Lower of two decks that join six rotor arms round the batteries of a 25 kg hexacopter. The upper deck lies 38 mm above. Datum: centre, nose toward −y; mm.

- Six arm blocks on top, every 60° from +x, 52 wide, radius 152 to 184; M4 at radii 157 and 179, 21.5 either side. Each pushes or pulls the deck with 1.6 kN.
- Upright webs, 2 thick, with 16 mm tabs: at x ±83, y ±35 and ±88; at y ±103, x 0 and ±36.
- Batteries, 149 × 186, pass through the middle.
- Tray below: M4 nuts at x ±89, y 0 and ±70.
- Rear pillars: M4 at (±62, 135).
- Computer: M3 at (±39, −192) and (±39, −144). Modem: M3 at (±22, −172).
- Leads pass at radius 136 on each arm, at (0, −119), at (−20, 156), and within 32 of (0, 124).
- Salt air. 30 a year.

The deck works in its own plane, so a flat sheet is enough: 2 mm 6061-T6, laser cut and anodised. Across the inner screw row of a block about 53 mm of metal remains beside the two holes, so 1.6 kN makes 15 MPa on average. The corners of the big opening are the critical places; they are rounded to 8 mm, and the webs beside them take the shear.

The opening is 158 × 198, which leaves the batteries 4.5 mm at the sides and 6 at the ends. The outline follows the six blocks, 1 mm wider than each block on either side at the tip, and widens toward the middle where the forces spread.

Web slots are 16.2 × 2.2, so the tabs drop in with room for adhesive. The tray's nuts are pressed into 5.4 mm holes, as nobody can hold a loose nut there later. Each arm's leads get a rounded slot, on the two side arms from radius 110 to 146. On the four slanted arms such a slot would run up to 5 mm into the big opening and cut its rim through, 19 mm wide, beside each of the critical corners. These four therefore start at radius 122: that leaves 5 mm of rim, and the leads at 136 still pass. Four slots of 54 × 24 between the arms save weight.

The model, in CadQuery:

```python
"""Lower plate."""

import math

import cadquery as cq

ARM_ANGLES = (0, 60, 120, 180, 240, 300)
M3_HOLE = 3.4
M4_HOLE = 4.5
GEAR_X, GEAR_Y = 62, (-65, 135)
GEAR_POINTS = [(x, y) for y in GEAR_Y for x in (-GEAR_X, GEAR_X)]
PLATE_T = 2
BLOCK_R = 152
BLOCK_L = 32
BLOCK_W = 52
BLOCK_SCREWS = [(x, y) for x in (5, BLOCK_L - 5) for y in (-21.5, 21.5)]
BAY_W, BAY_L, DECK_END = 158, 198, 212
DROP_R, DROP_W = 136, 22  # where the arms' wires go down through the lower plate
RISER_Y = -119
FEED_Y = 124
WEB_X = 83
WEB_Y = 103
TAB_L = 16
TAB_PLAY = 0.2
SIDE_TABS = (-88, -35, 35, 88)
END_TABS = (-36, 0, 36)
TRAY_SCREWS = [(x, y) for x in (-89, 89) for y in (-70, 0, 70)]
COMPUTER_Y = -168
MODEM_Y = -172
RADIO_Y = 186


def on_arm(angle, x, y):
    """A point given along and across an arm."""
    a = math.radians(angle)
    return (x * math.cos(a) - y * math.sin(a), x * math.sin(a) + y * math.cos(a))


def rounded_block(width, length, radius):
    return cq.Workplane("XY").rect(width, length).extrude(PLATE_T).edges("|Z").fillet(radius)


def centre_plate():
    lobe, tip = BLOCK_W / 2 + 1, BLOCK_R + BLOCK_L
    quarter = [(tip, lobe), (BLOCK_R + 4, lobe + 4), (136, 64), on_arm(60, tip, -lobe), on_arm(60, tip, lobe), (48, DECK_END)]
    half = [(x, -y) for x, y in reversed(quarter)] + quarter
    return (
        cq.Workplane("XY")
        .polyline(half + [(-x, -y) for x, y in half])
        .close()
        .extrude(PLATE_T)
        .edges("|Z")
        .fillet(5)
        .cut(rounded_block(BAY_W, BAY_L, 8))
        .pushPoints([on_arm(angle, BLOCK_R + x, y) for angle in ARM_ANGLES for x, y in BLOCK_SCREWS])
        .circle(M4_HOLE / 2)
        .cutBlind(PLATE_T)
        .rarray(220, 124, 2, 2)
        .slot2D(54, 24, 90)
        .cutBlind(PLATE_T)
        .pushPoints([(0, RISER_Y)])
        .slot2D(44, 18)
        .cutBlind(PLATE_T)
        .pushPoints([(side * WEB_X, y) for side in (-1, 1) for y in SIDE_TABS])
        .rect(PLATE_T + TAB_PLAY, TAB_L + TAB_PLAY)
        .cutBlind(PLATE_T)
        .pushPoints([(x, side * WEB_Y) for side in (-1, 1) for x in END_TABS])
        .rect(TAB_L + TAB_PLAY, PLATE_T + TAB_PLAY)
        .cutBlind(PLATE_T)
    )


COMPUTER_SCREWS = [(x, COMPUTER_Y + y) for x in (-39, 39) for y in (-24, 24)]
MODEM_SCREWS = [(x, MODEM_Y) for x in (-22, 22)]

plate = centre_plate()
for angle in ARM_ANGLES:
    length = 2 if angle % 180 else 14  # shorter on the slanted arms, to leave the big opening its rim
    plate = (
        plate.pushPoints([on_arm(angle, DROP_R - 1 - length / 2, 0)])
        .slot2D(length + DROP_W, DROP_W, angle)
        .cutBlind(PLATE_T)
    )

plate = (
    plate.pushPoints([(0, FEED_Y)])
    .slot2D(72, 18)
    .cutBlind(PLATE_T)
    .cut(rounded_block(76, 50, 18).translate((0, RADIO_Y - 12, 0)))
    .pushPoints(TRAY_SCREWS)
    .circle(5.4 / 2)  # M4 clinch nuts
    .cutBlind(PLATE_T)
    .pushPoints(GEAR_POINTS[2:])
    .circle(M4_HOLE / 2)
    .cutBlind(PLATE_T)
    .pushPoints(COMPUTER_SCREWS + MODEM_SCREWS)
    .circle(M3_HOLE / 2)
    .cutBlind(PLATE_T)
)

result = plate
```
